An 8 kVA three-phase transformer feeds the oscillator of a plastic welder. This part is its magnetic core without the top yoke, which is laid on after the coils.

- Each phase: 154 turns on 219 V, 50 Hz. Flux density in the limbs no more than 1.5 T.
- The coils are wound to suit the limbs. Each stands 27 mm out from its limb all round, is 160 mm high with its former, and slides on from above. Neighbouring coils carry kilovolts and need at least 15 mm between them.
- Clamping angles lie on both faces at the foot. Their M10 bolts pass through in insulating sleeves of 12.8 mm, 65 mm to either side of the middle and 30 mm above the underside.
- Room: 400 mm wide, over the coils.
- 200 a year, so no stamping die.

The flux sets the limb: 219 / (4.44 x 50 x 154 x 1.5) = 0.0043 m² at least. I take 60 x 80 mm. About 97% of that is steel, the rest coating and air between the sheets, which gives 1.38 T.

Coils that slide on from above ask for an E shape with three limbs. Two coils take 2 x 27 mm of each window, so a 70 mm window leaves 16 mm between them. It is 160 mm high, like the formers. With a 60 mm yoke below, the core is 320 mm wide and 220 mm high.

It is stacked to 80 mm from about 155 laminations of 0.5 mm M400-50A. Laser cutting makes them without a die, and varnish holds the stack and keeps it quiet.

The two 13 mm bolt holes lie in the middle of the lower yoke. They leave 47 of its 60 mm, so the flux density rises to about 1.76 T just there. I accept that over so short a length.

The model, in CadQuery:

```python
"""Core."""

import cadquery as cq

LIMB = 60
STACK = 80
TX_WINDOW = (70, 160)
CORE_W, CORE_H = 3 * LIMB + 2 * TX_WINDOW[0], 2 * LIMB + TX_WINDOW[1]
TX_TIE_X = 65
TX_TIE_Z = 30
TX_BOLT_HOLE = 13

window_x = (LIMB + TX_WINDOW[0]) / 2

core = (
    cq.Workplane("XY")
    .box(CORE_W, STACK, CORE_H - LIMB, centered=(True, True, False))
    .faces(">Z")
    .workplane(origin=(0, 0, 0))
    .pushPoints([(-window_x, 0), (window_x, 0)])
    .rect(TX_WINDOW[0], STACK)
    .cutBlind(-TX_WINDOW[1])
)

holes = (
    cq.Workplane("XZ")
    .pushPoints([(-TX_TIE_X, TX_TIE_Z), (TX_TIE_X, TX_TIE_Z)])
    .circle(TX_BOLT_HOLE / 2)
    .extrude(STACK, both=True)
)

result = core.cut(holes)
```
